- The load face of a telescopic fork. A wafer pod's adapter is bolted flat onto it.
- Datum: middle of the rear edge, underside; x across, y forward.
- Adapter above: M6 screws at x ±85, y 295 and 495.
- Two steel rails below, x 23.5 to 46.5 on each side, y 3 to 592. M5 threads at x ±28.5, y 13.5/49/120/191/262/333/404/475/546/581.5. Dowels of 5 mm at x ±28.5, y 84.5 and 510.5.
- Another slide passes 1.5 mm below the underside.
- Load: a 15 kg pod.
- Nothing may stand above the face. Static charge must drain from it into the rails.
- Room: 220 mm wide, 610 mm long. Light weight matters, as it hangs at the fork's far end.
- Clean room, 20 K of temperature change; 120 a year.

Weight at the far end of a fork costs most, so the plate is aluminium, 8 mm thick and about 2.4 kg. Bare or anodised aluminium has an insulating skin, so it is nickel plated to let charge drain.

The adapter's screws at x ±85 set the width of 190 mm, which leaves 10 mm outside them. Each carries 37 N at 38.5 mm from the rail. On a 30 mm strip that is 37 × 38.5 / (30 × 8² / 6) = 4.5 MPa.

Twenty countersunk M5 screws hold the plate down, their heads 0.3 mm below the face.

Aluminium grows more than the steel rails: over the 426 mm between dowels, 20 K makes about 0.1 mm. The rear dowels therefore stand in reamed holes and the front ones in slots 6 mm long.

The outline narrows to 182 mm at both ends, with 8 mm corners. It is milled, edges broken by 0.5 mm.

CAD program (CadQuery, mm):

```python
"""Top plate."""

import cadquery as cq

PLATE_L = 595
PLATE_W = 190
PLATE_T = 8
PLATE_END_W, PLATE_TAPER, PLATE_R, PLATE_EDGE = 182, 34, 8, 0.5
PLATE_SCREW_X, PLATE_SCREW_END, PLATE_SCREW_PITCH, PLATE_SCREW_SINK = 28.5, 13.5, 71, 0.3
LOAD_Y, ADAPTER_PITCH = 395, (170, 200)  # middle of the load, and the M6 holes for the pod's adapter round it
M5_CLEAR, M5_CONE = 5.5, 11.2
MOUTH = 0.4  # lead-in chamfer of tapped and reamed holes that give no sink
DOWEL_SLOT = (1, 0.03)  # of two dowels in line, one stands in a slot that is so much longer and wider than it
SIDES = (-1, 1)


def slot_for(dowel_d):
    """Length and width of a dowel's slot."""
    return [dowel_d + more for more in DOWEL_SLOT]


def both(half):
    return (-half, half)


def pairs(centres, pitch):
    return [centre + side * pitch / 2 for centre in centres for side in SIDES]


PLATE_SCREW_YS = [PLATE_SCREW_END, *[PLATE_SCREW_END + (k + 0.5) * PLATE_SCREW_PITCH for k in range(8)], PLATE_L - PLATE_SCREW_END]
PLATE_DOWEL_YS = (PLATE_SCREW_END + PLATE_SCREW_PITCH, PLATE_L - PLATE_SCREW_END - PLATE_SCREW_PITCH)
PLATE_DOWEL_MOUTH = 0.2
PLATE_SLOTS = [(x, PLATE_DOWEL_YS[1]) for x in both(PLATE_SCREW_X)]
PLATE_SCREWS = [(x, y) for x in both(PLATE_SCREW_X) for y in PLATE_SCREW_YS]
PLATE_DOWELS = [(x, PLATE_DOWEL_YS[0]) for x in both(PLATE_SCREW_X)]
ADAPTER_SCREWS = [(x, y) for x in both(ADAPTER_PITCH[0] / 2) for y in pairs([LOAD_Y], ADAPTER_PITCH[1])]

half = [(PLATE_END_W / 2, 0), (PLATE_W / 2, PLATE_TAPER), (PLATE_W / 2, PLATE_L - PLATE_TAPER), (PLATE_END_W / 2, PLATE_L)]
plate = (
    cq.Workplane("XY")
    .polyline(half + [(-x, y) for x, y in reversed(half)])
    .close()
    .extrude(PLATE_T)
    .edges("|Z")
    .edges("<Y or >Y")
    .fillet(PLATE_R)
    .faces("<Z or >Z")
    .edges()
    .chamfer(PLATE_EDGE)
)

# Screws, dowels, adapter threads and dowel slots, all from the top
plate = (
    plate.faces(">Z")
    .workplane(origin=(0, 0, 0))
    .pushPoints(PLATE_SCREWS)
    .cskHole(M5_CLEAR, M5_CONE + 2 * PLATE_SCREW_SINK, 90)
    .pushPoints(PLATE_DOWELS)
    .cskHole(5, 5 + 2 * PLATE_DOWEL_MOUTH, 90)
    .pushPoints(ADAPTER_SCREWS)
    .cskHole(6, 6 + 2 * MOUTH, 90)
    .pushPoints(PLATE_SLOTS)
    .slot2D(*slot_for(5), 90)
    .cutThruAll()
)

# Mouths of the dowel slots
slot_y = PLATE_DOWEL_YS[1]
plate = plate.edges(
    cq.selectors.BoxSelector(
        (-PLATE_SCREW_X - 5, slot_y - 5, PLATE_T - 0.1),
        (PLATE_SCREW_X + 5, slot_y + 5, PLATE_T + 0.1),
    )
).chamfer(PLATE_DOWEL_MOUTH)

result = plate
```
